A wheeled trolley carries a satellite on two arms that reach forward from a steel crossbeam. This is one of those arms.

Measure from the arm's rear end, on its inner side, level with the crossbeam's underside.
- The crossbeam, 100 mm front to back and 120 mm high, meets the inner side from 0 to 100 mm.
- A steel support plate, 4 mm thick, lies against the same side from 100 to 904 mm. It reaches from 5 mm below the datum to 139 mm above it, and needs backing along its whole length.
- A 4 mm steel cap with three 8 mm vents is welded over each end of the arm.
- The plate brings 1,030 N down at 560 mm.
- The front end may sag 0.3 mm at most, with the crossbeam taken as rigid.
- 150 mm is free outward from the inner side.
- Clean room, wiped with alcohol.
- Two a year.

The load hangs 460 mm in front of the crossbeam, so the arm is a cantilever with 474 N m at its root. It also comes in on the inner side, off the arm's middle, and twists it. A closed section suits both.

I saw it from 120 x 60 x 4 rectangular tube in S235, which welds to the steel round it. Stood on edge it has a section modulus of about 41,300 mm³, so the root sees 11 MPa. Strength is no issue; stiffness is. The sag is 0.06 mm at the load and 0.14 mm at the front end.

The height of 120 matches the crossbeam, so the two can be welded all round the joint. At 905 mm long, the arm backs the plate to its end. Both ends are cut square and there are no holes, so one saw stop makes the pair. Bare S235 would rust in the clean room, so the arm is painted once it is welded in, with a two-pack epoxy that stands alcohol.

CAD program (CadQuery, mm):

```python
"""Head arm. x runs from the front end (0) to the rear end (905); y = 0 and z = 0 are the tube's middle.

The brief's datum is at x = 905, z = -60, on the inner side: y = 30 on one arm, -30 on the other.
"""

import cadquery as cq

TUBE_R = 5
BASE_BACK = 560
ARM_W = 60
ARM_H = 120
ARM_WALL = 4
ARM_FRONT = -345
w = ARM_W
h = ARM_H
wall = ARM_WALL
length = BASE_BACK - ARM_FRONT

bore = (
    cq.Workplane("YZ")
    .rect(w - 2 * wall, h - 2 * wall)
    .extrude(length)
    .edges("|X")
    .fillet(TUBE_R - wall)
)
tube = cq.Workplane("YZ").rect(w, h).extrude(length).edges("|X").fillet(TUBE_R).cut(bore)

result = tube
```
